Customers bolt their grippers to this flange, the last piece of a palletizing robot's arm; 500 a year.

The tool side must follow ISO 9409-1-125-6-M10: Ø160 outside, an Ø80 recess, six M10 threads on Ø125 at 30° and every 60° on, and a 10 H7 pin hole on the same circle at 0°. Grippers have a spigot up to 5 long.

The other side goes on a gearbox output of Ø125, with six M10 threads on Ø58, also at 30° and every 60° on, and a Ø10 dowel 50 from the axis, standing 10 proud, at 120°. From gearbox face to tool face is 25.5 mm. The gearbox's case, which doesn't turn with the flange, starts 7 behind the gearbox face. Use class 12.9 screws.

A 6 mm gauge pin must find the flange's zero position from the rim, at 0° and 20 from the tool face.

It carries 110 kg, gripper included, and 730 N m of peak torque. Grippers are changed often and the flange gets wet.

Threads that see many gripper changes want strong steel, so the flange is turned from a 42CrMo4 disc and blackened. Blackening keeps rust off only while it is oiled, so the flange is wiped with oil at each gripper change. Its holes are drilled, tapped and reamed in a jig.

The gearbox screws go in from the tool side, inside the Ø80 recess. The recess is 16 deep: 10 for the heads, 5 for a gripper's spigot and 1 spare. That leaves 9.5 of steel under the heads.

Friction carries the torque. Six M10 at about 45 kN each, with a coefficient of 0.12 and a radius of 29, hold 940 N m against 730. The dowel only sets the angle, so its hole is 10.3.

A recess 5 deep on the back centres the flange on the gearbox's Ø125 with 0.02 of play, and brings the total height to 30.5. Its rim ends 2 short of the gearbox's case. The tool threads are 17 deep and stay blind. A 6 mm reamed hole in the rim, in line with the pin hole, takes the gauge.

The part in FreeCAD (millimetres):

```python
"""Tool flange. The tool face lies on Z = 0 and the gearbox above it; angles run anticlockwise seen from the gearbox."""

import math
import FreeCAD as App
import Part
from FreeCAD import Vector

TOOL_DROP = 251.5
LEAD_IN = 0.8
PILOT_FIT = 0.02
PITCH = {4: 0.7, 5: 0.8, 6: 1, 8: 1.25, 10: 1.5, 12: 1.75, 16: 2, 20: 2.5, 24: 3}
CLEARANCE = {4: 4.5, 5: 5.5, 6: 6.6, 8: 9, 10: 11, 12: 13.5, 16: 17.5, 20: 22, 24: 26}
DOWEL = 10
DOWEL_HOLE = 10.3
WRIST_MASTER_PIN = 6
WRIST_REDUCER = {"output": 125, "rim": (41, 63), "out_circle": 58, "out_bolt": 10}
SPIGOT = 5
DRUM_BOTTOM = -163
TOOL_D, TOOL_RECESS, TOOL_CIRCLE = 160, 80, 125  # ISO 9409-1-125-6-M10


def polar(radius, angle):
    return radius * math.cos(math.radians(angle)), radius * math.sin(math.radians(angle))


def ring(d, count, start=0.0):
    return [polar(d / 2, start + 360 * k / count) for k in range(count)]


CENTRE = [(0, 0)]
FLIP = App.Rotation(Vector(1, 0, 0), 180)
ALONG = App.Rotation(Vector(0, 1, 0), 90)


def over(z, x=0.0, y=0.0, turn=App.Rotation()):
    return App.Placement(Vector(x, y, z), turn)


def under(z, x=0.0, y=0.0):
    return over(z, x, y, FLIP)


def spun(points):
    """A section (radius, height) turned about Z."""
    corners = [Vector(r, 0, z) for r, z in points]
    face = Part.Face(Part.makePolygon(corners + corners[:1]))
    return face.revolve(Vector(0, 0, 0), Vector(0, 0, 1), 360)


def spots(place, points, shape):
    return [shape.transformed((place * over(0, x, y)).toMatrix()) for x, y in points]


def drilled(place, d, depth, points=CENTRE, through=True):
    r = d / 2
    if through:
        end = [(0, -depth), (r, -depth)]
    else:
        full = depth + 0.5
        end = [(0, -full - 0.3 * d), (r, -full)]
    return spots(place, points, spun(end + [(r, 0.5), (0, 0.5)]))


def reamed(place, d, depth, points=CENTRE):
    """A blind H7 hole with a chamfered mouth."""
    r = d / 2
    core, full = d - (0.2 if d <= 13 else 0.5), depth + 0.6
    return spots(place, points, spun([(0, -full - 0.3 * core), (core / 2, -full), (core / 2, -depth),
                                      (r, -depth), (r, -0.5), (r + 1, 0.5), (0, 0.5)]))


def tapped(place, d, depth, points=CENTRE):
    r, pitch = d / 2, PITCH[d]
    core, full = round(d - pitch + 0.01, 1), depth + 3 * pitch
    return spots(place, points, spun([(0, -full - 0.3 * core), (core / 2, -full), (core / 2, -depth),
                                      (r, -depth), (r, 0.5), (0, 0.5)]))


WRIST_OUTPUT = DRUM_BOTTOM - WRIST_REDUCER["rim"][1]
TOOL_THICK = WRIST_OUTPUT + TOOL_DROP
TOOL_BOLTS, TOOL_PIN, TOOL_HEADS = ring(TOOL_CIRCLE, 6, 30), [(TOOL_CIRCLE / 2, 0)], 16

top = TOOL_THICK + SPIGOT
rim = TOOL_D / 2
recess = TOOL_RECESS / 2
bore = 24 / 2
seat = (WRIST_REDUCER["output"] + PILOT_FIT) / 2

# each edge that stands out is chamfered
TOOL_FLANGE = spun([
    (recess + LEAD_IN, 0),
    (rim - LEAD_IN, 0),
    (rim, LEAD_IN),
    (rim, top - LEAD_IN),
    (rim - LEAD_IN, top),
    (seat + LEAD_IN, top),
    (seat, top - LEAD_IN),
    (seat, TOOL_THICK),
    (bore + LEAD_IN, TOOL_THICK),
    (bore, TOOL_THICK - LEAD_IN),
    (bore, TOOL_HEADS + LEAD_IN),
    (bore + LEAD_IN, TOOL_HEADS),
    (recess, TOOL_HEADS),
    (recess, LEAD_IN),
])

output_bolts = [p for turn in (-30, 30) for p in ring(WRIST_REDUCER["out_circle"], 3, turn)]
output_dowel = [(50, 0)]

TOOL_FLANGE_CUTS = (
    drilled(under(TOOL_HEADS), CLEARANCE[WRIST_REDUCER["out_bolt"]], TOOL_THICK - TOOL_HEADS, output_bolts)
    + tapped(under(0), 10, 17, TOOL_BOLTS)
    + reamed(under(0), DOWEL, 11, TOOL_PIN)
    + drilled(over(TOOL_THICK, turn=App.Rotation(Vector(0, 0, 1), 120)), DOWEL_HOLE, 11, output_dowel, through=False)
    + reamed(over(20, TOOL_D / 2, turn=ALONG), WRIST_MASTER_PIN, 6)
)

result = TOOL_FLANGE.cut(TOOL_FLANGE_CUTS).removeSplitter()
Part.show(result)
```
